A thumb catch keeps a spring-loaded claw clipper shut in the drawer. Coordinates are from its hinge, a 2.8 mm screw shoulder: x towards the tail, y up. The jaw pivot is at (-17, -8.3).

1. Locked, it blocks the heel of a 1.8 mm blade, whose edge runs from (-11, 0.2) to (-12, -3.7) and pushes towards +x with 45 N. That push must not throw it out.
2. Turned 30 degrees, tab backward, it clears the heel, which sweeps 9.7 mm round the jaw pivot.
3. It lies in a 1.2 mm gap between a steel tang and a plastic cheek. The cheek ends at x = 5; beyond it there is room to x = 14, from y = 0.7 to 9.1.
4. Stops: a floor at y = -3.2, from x = -8.9 towards the tail, and a wall from (-1.7, 6.7) to (-2.6, 7.7), where the plastic ends.
5. It must stay put in both positions, yet move with 2 to 7 N from a thumb in front of the grip, whose edge is near (-8, 3).

Wet use; 300,000 a year.

One piece of 0.8 mm stainless 420 serves as catch, thumb tab and friction spring. It is cut and kinked in a progressive die, hardened for the spring, and tumbled to take the burrs off the tab.

The nose is an arc of 11.33 mm radius about the hinge, so the heel's 45 N passes through the screw and has no lever to turn the latch.

The tail is a leaf 1.4 mm wide, kinked about 4 degrees as fitted. Its tip bears on the tang and the kink on the cheek, which takes up the 0.4 mm of spare gap. The die bends it 3.2 degrees further, so that it presses with an estimated 12 N. The leaf then works at 12 x 9.5 / (1.4 x 0.8² / 6) = 760 MPa, which calls for hardened steel.

At the tab, 14 mm out, I expect 4.5 N with the heel unloaded by a squeeze. Under the 45 N, friction doubles that and misses the limit.

CAD program (CadQuery, mm):

```python
"""Latch."""

from math import atan, cos, degrees, radians, sin, tan
import cadquery as cq

LATCH_HOLE = 2.9  # in tang and latch, for the latch screw's shoulder
LATCH_T, HUB_R, NOSE_R = 0.8, 2.7, 11.33
TAB = [(-12.5, 7.8, 1), (-14.5, 3.4, 5), (-12.8, 0.2, 0.6)]
NOSE = [(-NOSE_R, 0.55, 0.4), (-NOSE_R, -1.1, NOSE_R), (-10.9, -3.33, 0.5), (3.45, -2.5, HUB_R)]
LEAF_ANGLE, LEAF_SIDE, LEAF_W, LEAF_L, LEAF_ROOTS = 28, 1.5, 1.4, 13.5, (3.1, 1.1)
KINK_AT, KINK_R, KINK_H, NOSE_ARM = 4, 2, 0.4, 15  # as fitted
LATCH_TILT = degrees(atan(KINK_H / NOSE_ARM))
KINK_ANGLE = LATCH_TILT + degrees(atan(KINK_H / (LEAF_L - KINK_AT)))


def plate(corners):
    """A closed outline from corners (x, y, radius)."""
    outline = cq.Workplane("XY")
    for i, (x, y, radius) in enumerate(corners):
        corner = cq.Vector(x, y, 0)
        back = (cq.Vector(*corners[i - 1][:2], 0) - corner).normalized()
        ahead = (cq.Vector(*corners[(i + 1) % len(corners)][:2], 0) - corner).normalized()
        half = back.getAngle(ahead) / 2
        start = corner + back * (radius / tan(half))
        mid = corner + (back + ahead).normalized() * (radius / sin(half) - radius)
        end = corner + ahead * (radius / tan(half))
        outline = outline.lineTo(start.x, start.y) if i else outline.moveTo(start.x, start.y)
        outline = outline.threePointArc((mid.x, mid.y), (end.x, end.y))
    return outline.close()


def turned(point, angle):
    """A point or corner (x, y, radius), turned about the origin."""
    x, y, *radius = point
    c, s = cos(radians(angle)), sin(radians(angle))
    return round(x * c - y * s, 3), round(x * s + y * c, 3), *radius


def latch_outline():
    leaf = [(LEAF_ROOTS[0], LEAF_SIDE, 0.6), (LEAF_L, LEAF_SIDE, 0.5),
            (LEAF_L, LEAF_SIDE + LEAF_W, 0.5), (LEAF_ROOTS[1], LEAF_SIDE + LEAF_W, 2)]
    return TAB + NOSE + [turned(corner, LEAF_ANGLE) for corner in leaf]


middle = LATCH_T / 2
kink = radians(KINK_ANGLE)
bend_x = KINK_AT - (KINK_R + middle) * tan(kink / 2)  # where the bend starts


def on_bend(radius, angle, beyond=0):
    """A point on the bend, or beyond it along the kinked end."""
    return (bend_x + radius * sin(angle) + beyond * cos(angle),
            LATCH_T + KINK_R - radius * cos(angle) + beyond * sin(angle))


# the kinked strip, from the side
leaf_dir = cq.Vector(cos(radians(LEAF_ANGLE)), sin(radians(LEAF_ANGLE)), 0)
side = cq.Plane(origin=(0, 0, 0), xDir=leaf_dir, normal=(leaf_dir.y, -leaf_dir.x, 0))
strip = (
    cq.Workplane(side)
    .moveTo(-LEAF_L, 0)
    .lineTo(bend_x, 0)
    .threePointArc(on_bend(KINK_R + LATCH_T, kink / 2), on_bend(KINK_R + LATCH_T, kink))
    .lineTo(*on_bend(KINK_R + LATCH_T, kink, LEAF_L))
    .lineTo(*on_bend(KINK_R, kink, LEAF_L))
    .lineTo(*on_bend(KINK_R, kink))
    .threePointArc(on_bend(KINK_R, kink / 2), (bend_x, LATCH_T))
    .lineTo(-LEAF_L, LATCH_T)
    .close()
    .extrude(2 * LEAF_L, both=True)
)

latch = strip.intersect(
    plate(latch_outline()).moveTo(0, 0).circle(LATCH_HOLE / 2).extrude(LEAF_L)
)

result = latch
```
